- Job: joins the two tubes of a front suspension arm and holds its ball joint.
- Datum: the middle of the arm's pivot axis.
- Tubes: 25 mm, in one plane, converging from 55 mm either side at the axis to 18 mm either side at 268.5 mm out, where they end.
- Ball joint: press-in, 25 mm body, centred 330.5 mm out and 9.2 mm to one side. That side is opposite on upper and lower arms.
- Upper arms also carry a shock. Its two 5 mm ribs are welded upright on this part, from 182 to 309 mm out, 18.5 mm high where the tubes end and falling from there to 4 mm at their outer ends.
- Load: 6 kN up at an upper ball joint in the worst bump. Lower arms see mainly braking and cornering.
- Road dirt, stones, salt.
- Four per vehicle, 8,000 a year.

Since the ball joint's offset changes sides between arms, a flat plate is the natural answer: turned over, the same part fits every arm. It is 8 mm S355, laser cut, welded and powder coated. The hole is cut small and reamed to 25 mm for the press fit only after welding, as the ribs' welds end 9 mm from it, and it is plugged while the powder goes on.

It lies on the tubes from 180 mm out, which gives 88 mm of overlap to weld. There it is 86 mm wide, just covering both tubes, and it tapers to 52 mm at the tip. Beyond the hole 13.5 mm of steel remain.

On an upper arm 6 kN acts 62 mm past the tubes' ends. The plate alone, 69 mm wide there, would see about 500 MPa and yield, so it relies on the shock's ribs. With them the section sees about 220 MPa. Further out the ribs fall faster than the lever, so the worst is about 300 MPa at 295 mm out, where they are 8 mm high. That is still below the 355 MPa at which the steel yields. Where the ribs stop the lever is only 21.5 mm, and the bare plate takes about 200 MPa.

CAD program (FreeCAD, mm):

```python
"""Wishbone plate.

x runs out from the pivot axis, and z to the ball joint's side.
y = 0 is the middle of the plate's thickness, 16.5 mm off the pivot axis and the tubes' plane.
"""

from math import hypot, radians, sin

import FreeCAD as App
import Part
from FreeCAD import Vector

KINGPIN_Y = 425
KINGPIN_Z = 105
CASTER = 5
SWEEP = KINGPIN_Z * sin(radians(CASTER))
WISHBONE_Y = 110
DROOP = 100
WISHBONE_L = hypot(KINGPIN_Y - WISHBONE_Y, DROOP)

SOCKET_D = 25
THICK = 8

corners = [(180, -43), *[(WISHBONE_L + 26, v + SWEEP) for v in (-26, 26)], (180, 43)]

points = [Vector(x, -THICK / 2, z) for x, z in corners]
outline = Part.makePolygon(points + points[:1])
plate = Part.Face(outline).extrude(Vector(0, THICK, 0))

across = [e for e in plate.Edges if e.BoundBox.YLength > THICK / 2]
plate = plate.makeFillet(5, [e for e in across if e.CenterOfMass.x < WISHBONE_L])

across = [e for e in plate.Edges if e.BoundBox.YLength > THICK / 2]
plate = plate.makeFillet(23, [e for e in across if e.CenterOfMass.x > WISHBONE_L])

socket = Part.makeCylinder(
    SOCKET_D / 2, THICK, Vector(WISHBONE_L, -THICK / 2, SWEEP), Vector(0, 1, 0)
)

result = plate.cut(socket)
Part.show(result)
```
